Six screws and a bundle of wires lie in the hub of a robot's shoulder joint, and this part covers them on the visible side of the arm. The hub has a round recess 67 mm across and 1.5 mm deep. Its floor is a ring that is open inside 52.5 mm, with four M2 threads, 3.9 mm deep, on a 60 mm circle. The screw heads end 8 mm below that floor. The part must come off for service with a hand tool, sit evenly in the recess, and have nothing that catches a sleeve. It carries no load beyond knocks, indoors. With two in each robot, 200 are made a year.

A plain disc does the job. It is on show, so its round edge matters: I turn it from 6061-T6 on both faces, drill it and paint it dark.

It is 66.8 mm across, which leaves 0.1 mm all round in the recess. The thickness is 2 mm. The countersinks for the M2 screws are 1.3 mm deep, so 0.7 mm of metal stays under each head, and the cap stands 0.5 mm above the hub's edge, where a 0.4 mm chamfer takes off the corner.

Countersunk heads lie 0.2 mm below the face and catch nothing. M2 × 5 screws reach 3.2 mm into the hub, whose threads go 0.7 mm deeper, so they clamp the cap before they can bottom. The inside is flat, since the screw heads below are already 8 mm away.

The part in build123d (millimetres):

```python
"""Joint cap large."""

import math
from collections import namedtuple
from functools import cache
from types import SimpleNamespace
from build123d import *

LEAD = 0.4  # lead-in chamfer
REAMER_RUN_OUT = 0.7  # drilled past a reamer
CLEARANCE = {2: 2.2, 2.5: 2.7, 3: 3.2, 4: 4.3, 5: 5.5, 6: 6.6, 8: 9}  # ISO 273
CAP_HEAD = {2: 3.8, 2.5: 4.5, 3: 5.5, 4: 7, 5: 8.5, 6: 10, 8: 13}  # ISO 4762
SUNK_HEAD, SUNK_BY = 2.24, 0.2  # ISO 10642 head in diameters, and how far it lies under the face
BALL_WIDTH = 5
SEAL_WIDTH = 3
WINDING = 2.5
SHIELD_THICK = 3
BRAKE_HEIGHT = 7
STANDOFF = 12
BOARD_THICK = 1.6


def joint_size(**sizes):
    """One size of joint, with the levels of its stack worked out from the seam down."""
    m = type("JointSize", (), sizes)
    m.radius, m.skin = m.across / 2, m.link_across / 2
    m.roller_top = -m.lip
    m.roller_end = m.roller_top - m.roller[2]
    m.roller_pitch_r = (m.roller[0] + m.roller[1]) / 4
    m.housing_end = m.roller_end - 1
    m.spline_end = m.roller_end - m.cup[1]
    m.spline_top = m.spline_end + m.spline_width
    m.pilot_r = m.cup[0] / 2 + 1.5
    m.nose, m.nose_r = m.spline_end + 2.5, m.ball[1] / 2 + 1.5
    m.front_ball = m.nose - SEAL_WIDTH - 0.3
    m.boss_end = m.front_ball - BALL_WIDTH
    m.web_end = m.boss_end + WINDING
    m.stator_top = m.web_end - 0.5
    m.stator_end = m.stator_top - m.stator[2]
    m.rear_ball = m.stator_end + WINDING - 0.4
    m.shield_top = m.stator_end - 1.5
    m.shield_end = m.shield_top - SHIELD_THICK
    m.brake_end = m.shield_end - BRAKE_HEIGHT
    m.board_top = m.shield_end - m.standoff
    m.board_back = m.board_top - BOARD_THICK
    m.standoff_r, m.solder_r, m.lead_r = m.radius - 4.5, m.radius - 3.8, m.stator[0] / 2 - 2.8
    return m


LARGE = joint_size(
    name="large", across=70, link_across=82, screws=6, pin_angle=15, flange=12, lip=2.5, roller=(30, 55, 10), cup=(50, 16), boss=6, spline_width=7,
    ball=(15, 24), stator=(56, 32, 20), standoff=STANDOFF, radial_length=10, ties=(4, 50, 31.25), cup_screws=(4, 25, 10.5), slip_height=1,
    out_screws=(4, 12, 22), web=5, seam=14, floor=-71, crown=45, cap_across=67, ratio=100, rated=60, peak=120, speed=180)
CAP_THICK, CAP_SCREW_INSET = 2, 3.5


def outline(*corners):
    """A closed outline of (r, z) corners; a third number chamfers that corner."""
    points = []
    for before, here, after in zip(corners[-1:] + corners[:-1], corners, corners[1:] + corners[:1]):
        if len(here) == 2:
            points.append(here)
            continue
        for other in (before, after):
            share = here[2] / math.dist(here[:2], other[:2])
            points.append((here[0] + (other[0] - here[0]) * share, here[1] + (other[1] - here[1]) * share))
    return points


def turned(profile, arc=360):
    """An outline of (r, z) revolved about Z."""
    with BuildPart() as body:
        with BuildSketch(Plane.XZ):
            Polygon(*profile, align=None)
        revolve(axis=Axis.Z, revolution_arc=arc)
    return body.part


def facing(origin, normal, x_dir=None):
    """A place whose Z is the given normal."""
    return Location(Plane(origin, x_dir=x_dir or ((0, 1, 0) if abs(normal[0]) == 1 else (1, 0, 0)), z_dir=normal))


UP = (0, 0, 1)


def polar(radius, angle, z=0):
    return (radius * math.cos(math.radians(angle)), radius * math.sin(math.radians(angle)), z)


def spaced(count, offset=0):
    return [360 * (k + offset) / count for k in range(count)]


def bolt_circle(radius, angles, z, normal=UP):
    return [facing(polar(radius, angle, z), normal) for angle in angles]


Drilling = namedtuple("Drilling", "place d depth through tap tap_depth sink counterbore reamed flat", defaults=(True, 0, 0, 0, None, False, False))


def clear(places, size, depth, sunk=False, head_depth=0):
    """Clearance holes, plain, countersunk or counterbored."""
    sink = SUNK_HEAD * size + 2 * SUNK_BY if sunk else 0
    counterbore = (CAP_HEAD[size] + 0.5, head_depth) if head_depth else None
    return [Drilling(place, CLEARANCE[size], depth, sink=sink, counterbore=counterbore) for place in places]


@cache
def hole_room(d, depth, through, tap, tap_depth, sink, counterbore, reamed, flat):
    r = (tap or d) / 2
    mouth = [(r, 0.01)]
    if sink:
        mouth = [(sink / 2 + 0.01, 0.01), (r, r - sink / 2)]
    if counterbore:
        mouth = [(counterbore[0] / 2, 0.01), (counterbore[0] / 2, -counterbore[1]), (r, -counterbore[1])]
    if through or flat:
        return turned([(0, 0.01), *mouth, (r, -depth), (0, -depth)])
    if reamed:
        tap_depth, depth, d = depth, depth + REAMER_RUN_OUT, d - 0.2
    thread_end = [(r, -tap_depth), (d / 2, -tap_depth)] if tap_depth else []
    return turned([(0, 0.01), *mouth, *thread_end, (d / 2, -depth), (0, -depth - 0.3 * d)])


def drill(holes):
    """Cuts the holes from the part that is being built."""
    add([hole.place * hole_room(*hole[1:]) for hole in holes], mode=Mode.SUBTRACT)


def noted(part, **features):
    """Keeps a piece's profile, holes and blank with it, for the programs that make it."""
    part.features = SimpleNamespace(**{"holes": [], **features})
    return part


def turned_piece(profile, holes=()):
    with BuildPart() as piece:
        with BuildSketch(Plane.XZ):
            Polygon(*profile, align=None)
        revolve(axis=Axis.Z)
        if holes:
            drill(holes)
    return noted(piece.part, profile=profile, holes=holes)


def cap_screw_places(m, z):
    return bolt_circle(m.cap_across / 2 - CAP_SCREW_INSET, spaced(4, 0.5), z)


m = LARGE

rim = m.cap_across / 2 - 0.1

result = turned_piece(outline((0, CAP_THICK), (rim, CAP_THICK, LEAD), (rim, 0, 0.3), (0, 0)), clear(cap_screw_places(m, CAP_THICK), 2, CAP_THICK, sunk=True))
```
